- Tells a robot axis that it has reached the end of its travel, by blocking the light in a slotted switch. Three axes use the same part: 1,200 a year.
- It hangs under a moving carriage. Datum: the carriage's underside, and the midpoint between two M3 threads 10 mm apart along the travel.
- The switch's slot is 5 mm wide, parallel to the travel, with its centre line 7.5 mm to the side of the threads.
- The switch's top is 10.6 mm below the carriage; the slot's floor is 20 mm below it.
- Two M3 cap screws hold the switch, in line with the slot, 8 mm before and behind the beam. Their heads' tops are 19 mm below the carriage.
- The light must be cut when the beam is 10 mm ahead of the midpoint, and stay cut for 3 mm more, up to the bumper.
- Speed up to 500 mm/s, with shaking; no other load. Dry, behind covers.

Steel sheet of 1.21 mm blocks the light fully and leaves 1.9 mm on each side of the 5 mm slot, enough for normal assembly errors. The part is laser-cut, bent once, tumbled and zinc-plated.

The blade reaches 18 mm below the carriage. It enters the slot by 7.4 mm and stays 2 mm off its floor. The tightest gap is 1 mm, over the head of the switch's screw that it passes, so the blade must not be made longer.

Along the travel it is 20 mm long, centred on the screws. The leading edge is therefore exactly 10 mm ahead, where the axis must switch, and the remaining length keeps the light blocked through the last 3 mm. Because it is symmetrical, it works with either end leading, and one part suits all three axes.

The foot has two 3.4 mm holes for M3 screws. Two screws keep the blade parallel to the slot; a single one would let it turn.

The model, in build123d:

```python
"""Home flag. X runs along the travel, and Z = 0 is the carriage's underside.

The origin lies in the middle of the blade's thickness, 7.5 mm to the side of the midpoint between the threads.
"""

from build123d import *

CLEAR = {3: 3.4, 4: 4.5, 5: 5.5, 6: 6.6, 8: 9.0}
THIN = 1.21
FLAG_SCREWS = 10
FLAG_FOOT = 7.5
FLAG_L = 20
UP = (0, 0, 1)
BOTH = (-1, 1)
BELOW = (Align.CENTER, Align.CENTER, Align.MAX)
CUT = Mode.SUBTRACT


def grid(dx, dy, z=0, x=0, y=0):
    """The corners of a dx by dy pattern about x, y; two points if one size is 0."""
    return sorted({(x + i * dx / 2, y + j * dy / 2, z) for i in BOTH for j in BOTH})


def facing(points, way):
    return [Plane(p, z_dir=way).location for p in points]


def pierce(points, way, d, depth):
    with Locations(*facing(points, way)):
        Cylinder(d / 2, depth, align=BELOW, mode=CUT)


def folded(plane, path, t, z0, z1):
    """Sheet along a middle line, bent at an inside radius of one thickness."""
    with BuildSketch(plane.offset(z0)) as section:
        with BuildLine():
            FilletPolyline(*path, radius=1.5 * t)
        trace(line_width=t)
    extrude(section.sketch, z1 - z0, dir=plane.z_dir)


with BuildPart() as flag:
    folded(Plane.YZ, [(-FLAG_FOOT - 4.5, -THIN / 2), (0, -THIN / 2), (0, -18)], THIN, -FLAG_L / 2, FLAG_L / 2)
    pierce(grid(FLAG_SCREWS, 0, y=-FLAG_FOOT), UP, CLEAR[3], THIN)

result = flag.part
```
